The rear half of a robot's forearm houses two drives. Sizes are from the elbow axis and the robot's middle plane. The elbow gear unit fits a 113 mm bore that opens 54 mm to the right, with sixteen M5 on a 123 mm circle; its motor sits 15 mm to the left, with a 70 mm pilot and four M6 on 100 mm. The wrist drive lies along the forearm, 20 mm above the elbow axis: a 93 mm bore, its seat 308 mm out, twelve M4 on 84 mm, and a motor 70 mm across behind it. The wrist begins 340 mm out. Peak torques are 612 and 73 N m. A rubber stop ring, 31 mm in bore and 17 mm high, sits on the right, 103 mm from the elbow axis and 13 degrees above the forearm's line. Fitters join plugs inside by hand, cables enter from the right 188 mm out, through a plate centred 218 mm out, and a 4 kg valve group rides on top. The elbow gear runs in oil. For the elbow's zero, a gauge cartridge with an M8 × 1 thread feels the link arm, which carries the forearm; it stands 83 mm from the elbow axis, to the rear and 60 degrees below the forearm's line. A 4 mm key in a slot at the seam sets the wrist's zero. Yearly: 400.

This is a hollow body with seats in three directions, and its weight hangs on the elbow. A356 cast in sand round one core suits that shape and 400 a year. Walls along the forearm are about 7 mm.

The elbow's gear seat and motor pilot are finished in one set-up, because the motor's shaft enters the gear unit directly. The wrist drive slides in from the front as a unit.

A hatch of 150 × 66 mm in the top gives room for a hand. The thick pad round it takes the cover's screws and the valve group's weight. A cast bar crosses the room so that leads can be tied before they enter the wrist drive.

The stop ring is stretched over a cast peg, 32 mm thick. The link arm's stop dog, 36 mm wide, meets the 64 mm ring with a flat side, 29 degrees off the ring's centre, so the push passes 103 × cos 29° = 90 mm from the elbow axis. The peg sees 612 / 0.090 = 6.8 kN, about 21 MPa in bending. Two oil ports open at the gear seat's rim, 150 degrees apart, one to fill and one to drain.

The part in build123d (millimetres):

```python
"""Arm housing."""

import math
from bisect import bisect
from functools import cache
from itertools import accumulate
from typing import NamedTuple
from build123d import *

FOREARM_Z = 20
SEAM_X = 340                      # where the wrist turns on the arm housing
RANGE = {"A1": (-170, 170), "A2": (-185, 65), "A3": (-137, 163), "A4": (-185, 185), "A5": (-120, 120), "A6": (-350, 350)}
STOCK, DRAFT = 3, 1.5             # machining stock and draft of the castings
RIM_EDGE = 1                      # chamfer round the milled faces of the large castings
PITCH = {3: 0.5, 4: 0.7, 5: 0.8, 6: 1, 8: 1.25, 10: 1.5, 16: 2}
CLEAR = {3: 3.4, 4: 4.5, 5: 5.5, 6: 6.6, 8: 9, 10: 11, 16: 18}
POINT = 140                       # drill point angle


class Ring(NamedTuple):
    """A circle of screws."""
    circle: float
    count: int
    size: int
    start: float = 0

    @property
    def at(self):
        return [polar(self.circle / 2, self.start + 360 * k / self.count) for k in range(self.count)]


class Reducer(NamedTuple):
    """A bought gear unit along z, its output face at z = 0 and its input at the far end; journals: where the bearings of its input shaft begin."""
    out_d: float
    body_d: float
    flange_d: float
    body_from: float
    flange_from: float
    flange_to: float
    length: float
    case_ring: Ring
    out_ring: Ring
    input_d: float
    input_to: float
    bore: float = 0
    seal_d: float = 0
    journals: tuple = ()


class Motor(NamedTuple):
    """A bought servo motor along z, its flange face at z = 0 and its shaft toward -z."""
    frame: float
    corner_d: float
    flange: float
    length: float
    cap_d: float
    cap: float
    pilot_d: float
    ring: Ring
    shaft_d: float
    shaft: float
    splines: int = 0
    bore: float = 0


def polar(r, angle):
    return r * math.cos(math.radians(angle)), r * math.sin(math.radians(angle))


def grid(w, h):
    return [(x, y) for x in sorted({-w / 2, w / 2}) for y in sorted({-h / 2, h / 2})]


R3 = Reducer(90, 113, 133, 6, 20, 36, 60, Ring(123, 16, 5, 11.25), Ring(70, 10, 8), 24, 97, seal_d=46)
R4 = Reducer(60, 74, 92, 7, 16, 28, 30, Ring(84, 12, 4, 15), Ring(44, 8, 5, 22.5), 33, 32, bore=20)
ELBOW_MOTOR = Motor(90, 116, 10, 195, 84, 36, 70, Ring(100, 4, 6, 45), 14, 34, 12)
ZERO_POSE = {"A1": 0, "A2": -120, "A3": 60}
FEELER_OUT = 16
FEELER_GAP = 2
ZERO_KEY = 4
HUB_Y = -90                       # the elbow's gear unit meets the link arm here
EAR_D = 38
A3_DOG_Y = -59
ARM_ROWS = [(0, -58, 60, -44, 42, 3), (60, -62, 72, -51, 49, 3), (120, -60, 76, -56, 56, 3), (200, -50, 75, -56, 56, 2.8),
            (280, -37, 73, -54, 54, 2.2), (346, -32, 72, -52, 52, 2)]
ARM_ROOM = [(70, -52, 64, -44, 44, 3.4), (120, -53, 68, -49, 49, 3.2), (200, -44, 68, -49, 49, 3), (255, -33, 66, -47, 47, 2.3), (292, -13, 53, -33, 33, 2)]
ELBOW_FACE, ELBOW_R, ELBOW_RIM, A3_MOTOR_Y = HUB_Y + R3.flange_to, 71, 53, 15
ELBOW_ARCS = ((26, 230), (254, 342))      # its rim lies free between the gauge ear and the buffer
A3_STOP_R = 103
A3_STOP_Y = -56.5
A3_PEG_D = 32
A3_BUFFER_D = 64
A3_BUFFER_H = 17
A3_GAUGE_R = 83
A3_PLUG_Y, A3_PLUG_R, A3_PLUG_ANGLES = -26, 68, (140, 290)      # filler and drain; the drain stands plumb when the forearm dips by 20 degrees
HATCH_X = 147
HATCH = (150, 66)
HATCH_Z = 78
HATCH_SCREWS = grid(124, 79)
A4_OUT_X, A4_PLATE_T, A4_MOUTH = SEAM_X + 6, 10, 76
A4_SEAT_X = A4_OUT_X - R4.flange_to - A4_PLATE_T
ARM_BRIDGE_X, BRIDGE, BRIDGE_TIE = 112, (15, 7, 3), 8.5      # a cast bar that the wrist's harness is tied to; its section, and the bundle's height over it
ENTRY_X = 218
ENTRY_Y = -57
ENTRY_Z = 35
ENTRY_PLATE, ENTRY_SCREWS = (124, 54), grid(110, 38)
ENTRY_WINDOW = (48, 40, 20)
ENTRY_WINDOW_AT = (-26, 0)


def top(z, x=0, y=0):
    return Plane((x, y, z), (1, 0, 0), (0, 0, 1))


def under(z, x=0, y=0):
    return Plane((x, y, z), (1, 0, 0), (0, 0, -1))


def left(y, x=0, z=0):
    return Plane((x, y, z), (1, 0, 0), (0, 1, 0))


def right(y, x=0, z=0):
    return Plane((x, y, z), (1, 0, 0), (0, -1, 0))


def front(x, y=0, z=0):
    return Plane((x, y, z), (0, 1, 0), (1, 0, 0))


def radial(r, angle, z):
    """Tangent to an upright drum; its y points up."""
    return Plane((*polar(r, angle), z), (*polar(1, angle + 90), 0), (*polar(1, angle), 0))


def within(outer, inner):
    """A face of a piece, where that piece is fitted."""
    return Plane(outer.location * inner.location)


def flipped(on):
    return Plane(on.origin, on.x_dir, -on.z_dir)


MIDDLE = [(0, 0)]


class Facing(NamedTuple):
    """All that stands above a face is milled off, over w by h."""
    name: str
    on: Plane
    w: float
    h: float
    above: float = 8


class Pocket(NamedTuple):
    """A milled pocket with round corners. cored: the width that is open already, down to the stock on its floor; lead: the chamfer of a seat;
    only: "rough" or "bore", where two set-ups share the work."""
    name: str
    on: Plane
    w: float
    h: float
    r: float
    depth: float
    at: list = MIDDLE
    above: float = 0
    cored: float = 0
    lead: float = 0
    floor: float = 0
    only: str = ""


class Drilled(NamedTuple):
    """Holes of one kind: drill, flat (a spot face or counterbore), tap or ream."""
    name: str
    on: Plane
    at: list
    d: float
    depth: float
    kind: str = "drill"
    through: bool = False
    above: float = 0
    fine: float = 0

    @property
    def pitch(self):
        return self.fine or PITCH[self.d]

    @property
    def drill_d(self):
        return round(self.d - self.pitch + 0.01, 1) if self.kind == "tap" else round(self.d - (0.2 if self.d < 13 else 0.5), 1) if self.kind == "ream" else self.d

    @property
    def drill_depth(self):
        return self.depth + (0 if self.through else 2.5 * self.pitch if self.kind == "tap" else self.kind == "ream")


class Rim(NamedTuple):
    """A chamfer round a milled face, whose outline is a rectangle with round corners or a circle; arc: from and to which angle of the circle."""
    name: str
    on: Plane
    w: float
    h: float
    r: float
    arc: tuple = ()
    size: float = RIM_EDGE

    def path(self, clear=0):
        if self.arc:
            return Wire([Edge.make_circle(self.r + clear, self.on, *self.arc)])
        return oblong(self.on, self.w + 2 * clear, self.h + 2 * clear, self.r + clear).wire()


def round_rim(name, on, r, **more):
    return Rim(name, on, 2 * r, 2 * r, r, **more)


def bore(name, on, d, depth, **more):
    return Pocket(name, on, d, d, d / 2, depth, **more)


def tapped(name, on, at, size, depth, **more):
    return Drilled(name, on, at, size, depth, "tap", **more)


def cleared(name, on, at, size, depth, **more):
    return Drilled(name, on, at, CLEAR[size], depth, through=True, **more)


def in_line(name, on, d, depth):
    """A through bore, roughed from its mouth and bored from behind, in one set-up with the seat on that side."""
    return [bore(name, on, d, depth, lead=0.5, only="rough"), bore(name, flipped(on.offset(-depth)), d, depth, only="bore")]


def zero_slot(on, depth=2):
    return Pocket("zero slot", on, 4 * ZERO_KEY, ZERO_KEY, ZERO_KEY / 2, depth, above=2)


def outline(points, on=Plane.XY, radii=()):
    """A sketch through points; radii rounds the corners, by their number."""
    with BuildSketch(on) as sketch:
        with BuildLine():
            Polyline(*points, close=True)
        make_face()
        for k, r in dict(radii).items():
            fillet(sketch.vertices().sort_by_distance((*points[k], 0))[0], r)
    return sketch.sketch


def oblong(on, w, h, r=0, at=MIDDLE):
    """A sketch of rectangles, slots or circles."""
    with BuildSketch(on) as sketch:
        with Locations(*at):
            if w == h == 2 * r:
                Circle(r)
            elif min(w, h) == 2 * r:
                SlotOverall(max(w, h), 2 * r, rotation=90 * (h > w))
            elif r:
                RectangleRounded(w, h, r)
            else:
                Rectangle(w, h)
    return sketch.sketch


def prism(on, w, h, r, start, end, at=MIDDLE, mode=Mode.ADD):
    extrude(oblong(on.offset(start), w, h, r, at), end - start, dir=on.z_dir, mode=mode)


def spun(points, on=Plane.XY, radii=()):
    """A solid turned from (radius, height) points about the face's normal."""
    with BuildPart() as part:
        revolve(outline(points, Plane(on.origin, on.x_dir, -on.y_dir), radii), Axis(on.origin, on.z_dir))
    return part.part


def machine(features):
    """Takes milled and drilled features off the piece that is being built."""
    for f in features:
        if isinstance(f, Facing):
            prism(f.on, f.w, f.h, 0, 0, f.above, mode=Mode.SUBTRACT)
            continue
        if isinstance(f, Rim):
            path = f.path()
            outward = (path % 0).cross(f.on.z_dir)
            across = Plane(path @ 0, outward, outward.cross(f.on.z_dir))
            sweep(outline([(-f.size - 0.5, 0.5), (0.5, -f.size - 0.5), (0.5, 0.5)], across), path, mode=Mode.SUBTRACT)
            for stop in f.path(0.4).vertices() if f.arc else ():
                add(spun([(0, -f.size - 0.38), (f.size + 0.88, 0.5), (0, 0.5)], f.on.shift_origin(stop)), mode=Mode.SUBTRACT)
            continue
        if isinstance(f, Pocket) and not f.lead:
            prism(f.on, f.w, f.h, f.r, -f.depth, f.above, f.at, Mode.SUBTRACT)
            continue
        if isinstance(f, Pocket):
            wall = [(f.r + f.lead, f.above), (f.r + f.lead, 0), (f.r, -f.lead), (f.r, -f.depth), (0, -f.depth)]
        else:
            tip = 0 if f.through or f.kind == "flat" else f.drill_d / 2 / math.tan(math.radians(POINT / 2))
            wall = [(f.d / 2, f.above), (f.d / 2, -f.depth)]
            wall += [] if f.through else [(f.drill_d / 2, -f.depth), (f.drill_d / 2, -f.drill_depth)]
            wall += [(0, -f.drill_depth - tip)]
        cutter = spun(list(dict.fromkeys([(0, f.above), *wall])))
        add([f.on.location * Pos(*p) * cutter for p in f.at], mode=Mode.SUBTRACT)


def section(x, z0, z1, y0, y1, n, mid=0):
    """The outline across x. n: 2 an ellipse, 6 nearly square. Both halves lean in from the parting by the draft."""
    z, half, edges = (z0 + z1) / 2, (z1 - z0) / 2, []
    for high in (y1 - mid, y0 - mid):
        lean = min(math.tan(math.radians(DRAFT)) * abs(high), 0.6 * half)
        turns = [k * math.pi / 400 for k in range(401)]
        rise = [abs(math.sin(t)) ** (2 / n) if 0 < k < 400 else 0 for k, t in enumerate(turns)]
        fine = [Vector(x, mid + high * r, z + (half - lean * r) * math.copysign(abs(math.cos(t)) ** (2 / n), math.cos(t))) for t, r in zip(turns, rise)]
        run = [0, *accumulate((b - a).length for a, b in zip(fine, fine[1:]))]
        spots = [(bisect(run, s := run[-1] * k / 16) - 1, s) for k in range(1, 16)]
        points = [fine[0], *(fine[i] + (fine[i + 1] - fine[i]) * ((s - run[i]) / (run[i + 1] - run[i])) for i, s in spots), fine[-1]]
        ways = [Vector(0, way * high, -lean).normalized() * (run[-1] / 16) for way in (1, -1)]
        edges.append(Edge.make_spline(points, ways, parameters=list(range(17)), scale=False))
    return Wire(edges)


def barrel_end(row, depth):
    """Rows that close a body as a barrel about y."""
    x, z0, z1, y0, y1, n = row
    z, y, rows = (z0 + z1) / 2, (y0 + y1) / 2, []
    for f in (0.08, 0.2, 0.3, 0.4, 0.5, 0.6, 0.7, 0.8, 0.87, 0.93, 0.97, 0.99, 1):
        g = (1 - (1 - f * f) ** (n / 2)) ** (1 / n)
        rows.append((x + depth * (1 - math.sqrt(1 - f * f)), z + (z0 - z) * f, z + (z1 - z) * f, y + (y0 - y) * g, y + (y1 - y) * g, 2.6 + (n - 2.6) * f * f))
    return rows


def even(rows):
    """Rows at even steps, on curves that pass through the given ones and never overshoot them."""
    steps = [math.hypot(b[0] - a[0], max(abs(v - u) for u, v in zip(a[1:5], b[1:5]))) for a, b in zip(rows, rows[1:])]
    rates = [[(v - u) / h for u, v in zip(a, b)] for a, b, h in zip(rows, rows[1:], steps)]
    slopes = [rates[0], *([2 * p * q / (p + q) if p * q > 0 else 0 for p, q in zip(a, b)] for a, b in zip(rates, rates[1:])), rates[-1]]
    out, count = [], min(max(round(sum(steps) / 14), 12), 52)
    for i in range(count):
        s, k = i * sum(steps) / (count - 1), 0
        while k < len(steps) - 1 and s > steps[k]:
            s, k = s - steps[k], k + 1
        t, h = s / steps[k], steps[k]
        out.append([(1 + 2 * t) * (1 - t) ** 2 * a + t * (1 - t) ** 2 * h * p + t * t * (3 - 2 * t) * b + t * t * (t - 1) * h * q
                    for a, b, p, q in zip(rows[k], rows[k + 1], slopes[k], slopes[k + 1])])
    return out


def body(rows, start=0, end=0, mid=0, on=Plane.XY):
    """A smooth solid through rows; start and end close it with a barrel of that radius."""
    first = barrel_end(rows[0], start) if start else rows[:1]
    last = barrel_end(rows[-1], -end)[::-1] if end else rows[-1:]
    return Solid.make_loft([on * section(*row, mid) for row in even(first + rows[1:-1] + last)])


def tapered(on, w, h, r, height, edge=0, draft=DRAFT):
    """A boss or sand pocket with draft, standing on a face; edge rounds its far end."""
    less = height * math.tan(math.radians(draft))
    with BuildPart() as part:
        if w == h == 2 * r:
            add(spun([(0, 0), (r, 0), (r - less, height), (0, height)], on))
        else:
            extrude(oblong(on, w, h, r), height, taper=draft)
        if edge:
            fillet(part.faces().sort_by(Axis(on.origin, on.z_dir))[-1].edges(), edge)
    return part.part


def lug(x, z, w, h, r, y0, y1, edge=3):
    """A boss across the parting y = 0, with draft to both sides."""
    with BuildPart() as part:
        add(tapered(left(0, x, z), w, h, r, y1, edge))
        add(tapered(right(0, x, z), w, h, r, -y0, edge))
    return part.part


def roof(on, size=200):
    """Trims the stock on a face to a ridge along the parting, so that it draws; the face's x lies along the pull."""
    fall = size / 2 * math.tan(math.radians(DRAFT))
    ridge = outline([(-size / 2, -fall), (0, 0), (size / 2, -fall), (size / 2, 20), (-size / 2, 20)], Plane(on.origin, on.x_dir, -on.y_dir))
    extrude(ridge, size / 2, both=True, mode=Mode.SUBTRACT)


def oil_ports(on, at, depth, above=0, through=True):
    spot = [Drilled("oil plug spot faces", on, at, 18, 0, "flat", above=above)] if above else []
    return [*spot, Drilled("oil ways", on, at, 9, depth, through=through), tapped("oil ports", on, at, 10, 10, fine=1)]


def gauge_seat(on, through):
    """A cartridge stands in a well of its ear."""
    return [Drilled("gauge well", on, MIDDLE, 22, 0, "flat", above=4 - on.origin.Y), tapped("gauge thread", flipped(on.offset(-through)), MIDDLE, 8, through, fine=1, through=True)]


A3_STOP, A3_EAR = polar(A3_STOP_R, sum(RANGE["A3"]) / 2), polar(A3_GAUGE_R, 180 + ZERO_POSE["A3"])


@cache
def arm_blank():
    face = ELBOW_FACE - STOCK
    with BuildPart() as part:
        add(body(ARM_ROWS))
        roof(front(SEAM_X + STOCK + 1, 0, FOREARM_Z))
        add(spun([(0, face), (ELBOW_R - 1.5, face), (ELBOW_R, 0), (ELBOW_R - 1.5, ELBOW_RIM), (0, ELBOW_RIM)], left(0), {3: 4}))
        fillet(part.edges(Select.NEW), 3)
        add(lug(HATCH_X, HATCH_Z - 16, HATCH[0] + 32, 41, 8, -47, 47, 4))      # pad round the motor hatch
        add(tapered(right(-20, ENTRY_X, ENTRY_Z), ENTRY_PLATE[0] + 6, ENTRY_PLATE[1] + 6, 12, -20 - ENTRY_Y + 2, draft=4))
        seat, peg = -A3_STOP_Y, A3_PEG_D / 2
        add(spun([(0, 30), (A3_BUFFER_D / 2 + 3, 30), (A3_BUFFER_D / 2, seat), (peg + 0.5, seat), (peg, seat + A3_BUFFER_H), (0, seat + A3_BUFFER_H)], right(0, *A3_STOP), {3: 2, 4: 2}))
        add(lug(*A3_EAR, EAR_D, EAR_D, EAR_D / 2, face + 0.5, 4, 2))
        add(tapered(right(ELBOW_RIM + 6), 127, 127, 63.5, ELBOW_RIM + 6 - A3_MOTOR_Y - STOCK, 2, draft=2), mode=Mode.SUBTRACT)
        d = R3.body_d - 2 * STOCK
        add(tapered(left(face), d, d, d / 2, R3.length + 2 - R3.flange_to, 4, draft=3), mode=Mode.SUBTRACT)
    return part.part


@cache
def arm_prints():
    nose = spun([(0, 280), (35, 280), (35, A4_SEAT_X + STOCK), (43, A4_SEAT_X + STOCK + 1), (43, SEAM_X + 40), (0, SEAM_X + 46)], front(0, 0, FOREARM_Z))
    return [nose, lug(HATCH_X, HATCH_Z + 4, HATCH[0] - 6, 76, 10, STOCK - HATCH[1] / 2, HATCH[1] / 2 - STOCK, 8)]


@cache
def arm_room():
    """The room of the A4 drive"""
    with BuildPart() as part:
        add(body(ARM_ROOM))
        add(arm_prints())
        prism(left(0, ARM_BRIDGE_X, FOREARM_Z - BRIDGE_TIE), *BRIDGE, -60, 60, mode=Mode.SUBTRACT)
    return part.part


ELBOW, A3_MOTOR_SEAT = right(ELBOW_FACE), left(A3_MOTOR_Y)
A4_SEAT, ENTRY = front(A4_SEAT_X, 0, FOREARM_Z), right(ENTRY_Y, ENTRY_X, ENTRY_Z)
A3_GAUGE_SEAT = left(A3_DOG_Y + FEELER_GAP + FEELER_OUT, *A3_EAR)
A3_PORTS = [within(right(A3_PLUG_Y), radial(A3_PLUG_R, a, 0)) for a in A3_PLUG_ANGLES]      # they open at the rim of the reducer's seat
BELLY = [under(-55, 150), under(-59.5, 95)]
ARM_JIG = [tapped("tie mount screw", on, MIDDLE, 4, 8, through=True) for on in BELLY]
ARM_CUTS = [
    *[Pocket("tie mount flat", side(y, on.origin.X, on.origin.Z - 15), 40, 30, 11, 0, above=38) for on in BELLY for side, y in ((right, 1), (left, -1))],
    bore("elbow face", ELBOW, 2 * ELBOW_R + 2, 0, above=4, cored=100),
    *[round_rim("elbow face", ELBOW, ELBOW_R - 1.5, arc=arc) for arc in ELBOW_ARCS],
    bore("gauge ear", ELBOW, EAR_D + 4, 0, at=[A3_EAR], above=4),
    bore("A3 reducer seat", ELBOW, R3.body_d, R3.length + 2 - R3.flange_to, cored=92, lead=0.5, floor=STOCK + 1),
    tapped("A3 reducer screws", ELBOW, R3.case_ring.at, 5, 11),
    Pocket("cable entry pad", ENTRY, ENTRY_PLATE[0] + 10, ENTRY_PLATE[1] + 10, 11, 0, above=3),
    Pocket("cable entry", ENTRY, *ENTRY_WINDOW, 32, [ENTRY_WINDOW_AT]),
    tapped("entry plate screw", ENTRY, ENTRY_SCREWS[:1], 4, 10, through=True),
    tapped("entry plate screws", ENTRY, ENTRY_SCREWS[1:], 4, 8),
    bore("A3 motor face", A3_MOTOR_SEAT, ELBOW_MOTOR.corner_d + 3, 0, above=4),
    *in_line("A3 motor pilot", A3_MOTOR_SEAT, ELBOW_MOTOR.pilot_d, A3_MOTOR_Y - HUB_Y - R3.length - 1),
    tapped("A3 motor screws", A3_MOTOR_SEAT, ELBOW_MOTOR.ring.at, 6, 12),
    Pocket("hatch pad", top(HATCH_Z, HATCH_X), HATCH[0] + 44, 106, 11, 0, above=5, cored=52),
    Rim("hatch pad", top(HATCH_Z, HATCH_X), HATCH[0] + 31, 94, 7),
    Pocket("hatch", top(HATCH_Z, HATCH_X), *HATCH, 9, 32, cored=52),
    tapped("hatch screws", top(HATCH_Z, HATCH_X), HATCH_SCREWS, 5, 11),
    cleared("tie holes", top(FOREARM_Z - BRIDGE_TIE + BRIDGE[1] / 2, ARM_BRIDGE_X), grid(0, 16), 6, BRIDGE[1]),
    *[cut for on in A3_PORTS for cut in oil_ports(on, MIDDLE, 24, above=4, through=False)],
    *gauge_seat(A3_GAUGE_SEAT, A3_GAUGE_SEAT.origin.Y - ELBOW_FACE),
    zero_slot(left(ARM_ROWS[-1][4], SEAM_X, FOREARM_Z)),
    Facing("seam", front(SEAM_X - 0.5, 0, FOREARM_Z), 112, 112, 5),
    round_rim("seam", front(SEAM_X - 0.5, 0, FOREARM_Z), ARM_ROWS[-1][4]),
    bore("A4 unit seat", front(SEAM_X - 0.5, 0, FOREARM_Z), R4.flange_d + 1, SEAM_X - 0.5 - A4_SEAT_X, cored=66, lead=0.5),
    bore("A4 motor way", A4_SEAT, A4_MOUTH, 30, cored=64),
    tapped("A4 unit screws", A4_SEAT, R4.case_ring.at, 4, 12)]


@cache
def make_arm_housing():
    with BuildPart() as part:
        add(arm_blank())
        add(arm_room(), mode=Mode.SUBTRACT)
        machine(ARM_CUTS + ARM_JIG)
    return part.part


result = make_arm_housing()
```
